A robot's head hangs on the servo that tilts it, and this part joins the two. Measured in mm from the tilt axis and the front of the servo's ears, the case (40.6 high, 19.8 wide, lead at its lower end) points forward with its middle 10 above the axis and M3 ear screws ±5 across, 34 above and 14 below; the undersides of two 5 mm head plates lie 41 above and 20 below the axis, with M3 screws at ±8, 10.5 ahead. It carries up to 0.5 N m of nodding moment and 0.94 N m in tilt, indoors; the upper plate goes on last, when its screws can be reached only from above, and 200 are made a year.

The servo needs a frame across the head, and the plates need level seats, so a channel open to the front fits. I cut and bend it from 2 mm 5052 aluminium, 28 mm wide.

The web has a 41 x 20.4 mm window with a notch for the lead. The ear screws go into threads in the sheet, so no nuts are needed beside the case. The edges of these holes lie only 1.5 mm (upper pair) and 2.5 mm (lower pair) from where the bends begin, less than the 4 mm that 2 mm sheet wants, and bending would pull them oval. All four are therefore drilled and tapped after bending, from the back, where the flanges leave the drill free. A jig that sits in the window sets their places.

The flanges' outer faces are 63 mm apart. The upper one bears under the upper plate. The lower one reaches under the lower plate, which rests on its inner face. The seats are 61 mm apart, so 0.5 N m puts only about 8 N on each pair of screws.

The upper flange has 4.2 mm holes for clinch nuts, because nobody can hold a nut there once the head is closed. The lower flange has plain 3.4 mm holes. Both reach 5 mm beyond the screws.

CAD program (CadQuery, mm):

```python
"""Head bracket, lying on its back: z = 0 is the front of the servo's ears, +z points forward and +y up. The tilt axis lies at x = 0, y = -9.5."""

import cadquery as cq

PLATE = 5  # black plastic sheet
SHEET, BEND_R = 2, 2  # aluminium brackets
ROOT = SHEET + BEND_R  # a flange is flat from here on
M3 = 3
M3_CLEAR = 3.4
CLINCH_HOLE = 4.2
CUTTER_R = 1.6  # inside corners of routed windows
CASE_MID = -10
EAR_PITCH = (48, 10)
EAR_HOLES = [(CASE_MID + i * EAR_PITCH[0] / 2, j * EAR_PITCH[1] / 2) for i in (-1, 1) for j in (-1, 1)]
WINDOW = (41, 20.4)  # seat for a standard servo case
LEAD_NOTCH = (3, 5)  # in its end, for the grommet with the lead folded flat over it
HORN_TOP = 16
CRADLE = 32  # from the ears of a jaw servo, which stands between the head plates, to the end of the boss round its pivot
STANDOUT = 1  # a nut in that boss stands out at least so far, toward a flanged bearing in the lower plate
FLANGE_T = 1
PIVOT_FACE = CRADLE + STANDOUT + FLANGE_T
SPAN = HORN_TOP + PIVOT_FACE  # between the two plates of a joint
FRAME_HALF = 14
HEAD_UNDER = 41
JAW_DROP = 6  # at the jaws that nut stands out so much more, which sets the lower plate lower
HEAD_SPAN = SPAN + JAW_DROP
HEAD_CHANNEL = HEAD_SPAN + PLATE + SHEET  # the bracket reaches from under the upper head plate to under the lower one
HEAD_SCREWS, HEAD_FLANGE = [(8, -10.5), (-8, -10.5)], 15.5


def servo_seat(servo):
    """Window and lead notch of a standard servo."""
    window = servo.center(CASE_MID, 0).box(*WINDOW, 4 * SHEET).edges("|Z").fillet(CUTTER_R)
    notch = (
        servo.center(CASE_MID + WINDOW[0] / 2, 0)
        .box(2 * LEAD_NOTCH[0], LEAD_NOTCH[1], 4 * SHEET)
        .edges("|Z")
        .fillet(CUTTER_R)
    )
    return window.union(notch)


servo = cq.Workplane(cq.Plane(origin=(0, HEAD_CHANNEL / 2 - HEAD_UNDER, 0), xDir=(0, -1, 0), normal=(0, 0, 1)))

inside = (
    cq.Workplane("XY", origin=(0, 0, SHEET))
    .box(4 * FRAME_HALF, HEAD_CHANNEL - 2 * SHEET, 2 * HEAD_FLANGE, centered=(True, True, False))
    .edges("|X and <Z")
    .fillet(BEND_R)
)
bracket = (
    cq.Workplane("XY")
    .box(2 * FRAME_HALF, HEAD_CHANNEL, HEAD_FLANGE, centered=(True, True, False))
    .edges("|X and <Z")
    .fillet(ROOT)
    .cut(inside)
    .faces(">Z")
    .edges("|Y")
    .fillet(2)
    .cut(servo_seat(servo))
)
for side, d in ((1, CLINCH_HOLE), (-1, M3_CLEAR)):
    bracket = bracket.cut(
        cq.Workplane("XZ")
        .pushPoints([(x, -y) for x, y in HEAD_SCREWS])
        .circle(d / 2)
        .extrude(-side * HEAD_CHANNEL)
    )
# ear holes, drilled and tapped after bending, which would pull them oval
bracket = bracket.cut(servo.pushPoints(EAR_HOLES).circle(M3 / 2).extrude(SHEET))

result = bracket
```
